- Carries a customer's control cabinet on the back of a grain sampler's steel column.
- The column is a 219 mm round tube, upright. Take its axis as the datum.
- The cabinet hangs on two levels, 563 mm apart, with one of these parts at each. At each level it takes two vertical M10 bolts, 128 mm behind the axis and 70 mm to either side.
- The cabinet weighs up to 60 kg. One level may have to take all the weight if the holes don't line up; the two together still keep the cabinet from tipping.
- Nothing may stand more than 160 mm behind the axis, or the cabinet's back wall fouls it.
- Outdoors, -25 to 50 °C, rain and grain dust.
- 80 a year.

Two bolts beside a round tube call for a level plate that hugs the tube. It is laser-cut from 10 mm S355, welded to the column and painted with it.

The plate is 200 mm wide and ends 150 mm behind the axis. Its front is cut to a radius of 109.7 mm, 0.2 mm more than the column's, so it finds its own distance from the axis and leaves a long curved seam for the weld. It can still turn round the tube and slide along it, and one degree of turn shifts the holes by 2.5 mm. So a jig pinned through the bolt holes holds both plates while they are tacked. The 11 mm holes give the M10 bolts 1 mm of play and sit 22 mm from the back edge.

If one plate takes all 60 kg, each bolt brings 295 N, about 36 mm from the column's skin. That is 10.6 N m. Counting only a 40 mm wide strip of the plate, the stress is about 16 MPa, so no rib is needed. The two outer corners are rounded to 10 mm.

CAD program (CadQuery, mm):

```python
"""Cabinet tab."""

import cadquery as cq

COL_D = 219
COL_R = COL_D / 2
REAR_W = 200
TAB_T = 10
TAB_X = 150
reach = TAB_X
thickness = TAB_T
holes = [(TAB_X - 22, y) for y in (-70, 70)]
hole = 11
width = REAR_W
corner = 10

column = cq.Workplane("XY").circle(COL_R + 0.2).extrude(thickness)
bores = cq.Workplane("XY").pushPoints(holes).circle(hole / 2).extrude(thickness)

result = (
    cq.Workplane("XY", origin=(60, 0, 0))
    .box(reach - 60, width, thickness, centered=(False, True, False))
    .edges("|Z and >X")
    .fillet(corner)
    .cut(column)
    .cut(bores)
)
```
